To raise the head of a drilling machine, one person turns a crank with up to 50 N at 96 mm radius, and this gear passes the torque on to the lifting screw, which turns at half the crank's speed. The mating wheel has 36 teeth of module 2, 12 mm wide, and the axes cross at 90 degrees; measured from the crossing point along the crank's axis, the shaft's end is 13.98 mm thick from 29 to 56 mm and then steps up to 17 mm, a fixed bush of 22 mm outside diameter begins at 56.2 mm, and the screw itself fills the first 10 mm. Gear and shaft go in together through a 76 mm hole, the only lubricant is oil that runs down the screw, and 300 are needed a year.

Half speed against 36 teeth means 18. The crank gives 50 N x 96 mm = 4.8 N m, which is 313 N at the teeth's mean radius of 15.3 mm. That bends them with about 313 / (12 x 1.7 x 0.32) = 48 MPa, so plain C45 is enough. The blank is turned, and the straight teeth are then milled.

A hub of 26 mm diameter runs back to 56 mm, where it meets the shaft's shoulder. It is wider than the bush behind it, so its flat end also takes the push of the teeth, which drives the pinion away from its mate.

The torque comes in through a 5 mm cross pin, 9 mm from the hub's back, where the wall is 6 mm thick. A keyway would have to run under the teeth: at their small end only 4 mm lie between bore and tooth roots, and a 2.3 mm groove would leave 1.8.

CAD program (CadQuery, mm):

```python
"""Bevel pinion."""

import math
import cadquery as cq

MODULE = 2
PRESSURE_ANGLE = 20
BACKLASH = 0.14  # comes off each tooth
BEVEL_TEETH = (18, 36)
BEVEL_FACE = 12
BEVEL_PINION_BACK = 56


def polar(radius, angle):
    return radius * math.cos(math.radians(angle)), radius * math.sin(math.radians(angle))


def half_tooth(teeth, radius, module=MODULE):
    """Half the angle that an involute tooth takes at this radius."""
    involute = lambda a: math.tan(a) - a
    pitch, pressure = module * teeth / 2, math.radians(PRESSURE_ANGLE)
    return math.degrees((math.pi * module / 2 - BACKLASH) / (2 * pitch) + involute(pressure) - involute(math.acos(min(1, pitch * math.cos(pressure) / radius))))


def bevel_gear(teeth, mate, hub, back):
    """Straight bevel teeth and their hub; the cones meet at the origin, the gear lies toward +z."""
    cone, distance = math.atan2(teeth, mate), MODULE * math.hypot(teeth, mate) / 2
    virtual, inner = teeth / math.cos(cone), 1 - BEVEL_FACE / distance
    pitch = MODULE * virtual / 2
    spot = lambda rise, k=1: (k * (distance * math.sin(cone) + rise * math.cos(cone)), k * (distance * math.cos(cone) - rise * math.sin(cone)))
    toe, heel = spot(-2.5 * MODULE, inner), spot(-2.5 * MODULE)
    gear = (
        cq.Workplane("XZ")
        .polyline([(0, toe[1]), toe, spot(MODULE, inner), spot(MODULE), heel, (hub / 2, heel[1]), (hub / 2, back), (0, back)])
        .close()
        .revolve(360, (0, 0, 0), (0, 1, 0))
    )

    flank = [polar(pitch + rise * MODULE, 180 / virtual - half_tooth(virtual, pitch + rise * MODULE)) for rise in (-1.25, 0, 1.15)]
    # square to the pitch cone's side, x pointing out of the tooth
    across = cq.Plane(origin=(0, 0, 0), xDir=(math.cos(cone), 0, -math.sin(cone)), normal=(math.sin(cone), 0, math.cos(cone)))
    sections = []
    for k in (inner - 0.05, 1.05):
        left, right = ([(k * (u - pitch), side * k * v) for u, v in flank] for side in (1, -1))
        sections.append(
            cq.Workplane(across)
            .workplane(offset=k * distance)
            .moveTo(*left[0])
            .threePointArc(left[1], left[2])
            .lineTo(*right[2])
            .threePointArc(right[1], right[0])
            .close()
            .val()
        )
    gap = cq.Workplane(obj=cq.Solid.makeLoft(sections, True))
    for i in range(teeth):
        gear = gear.cut(gap.rotate((0, 0, 0), (0, 0, 1), i * 360 / teeth))
    return gear


pinion = bevel_gear(*BEVEL_TEETH, 26, BEVEL_PINION_BACK)
pinion = pinion.cut(cq.Workplane("XY").circle(14 / 2).extrude(BEVEL_PINION_BACK))
# cross hole for the crank pin
pinion = pinion.cut(cq.Workplane("YZ", origin=(0, 0, BEVEL_PINION_BACK - 9)).cylinder(28, 5 / 2))

result = pinion
```
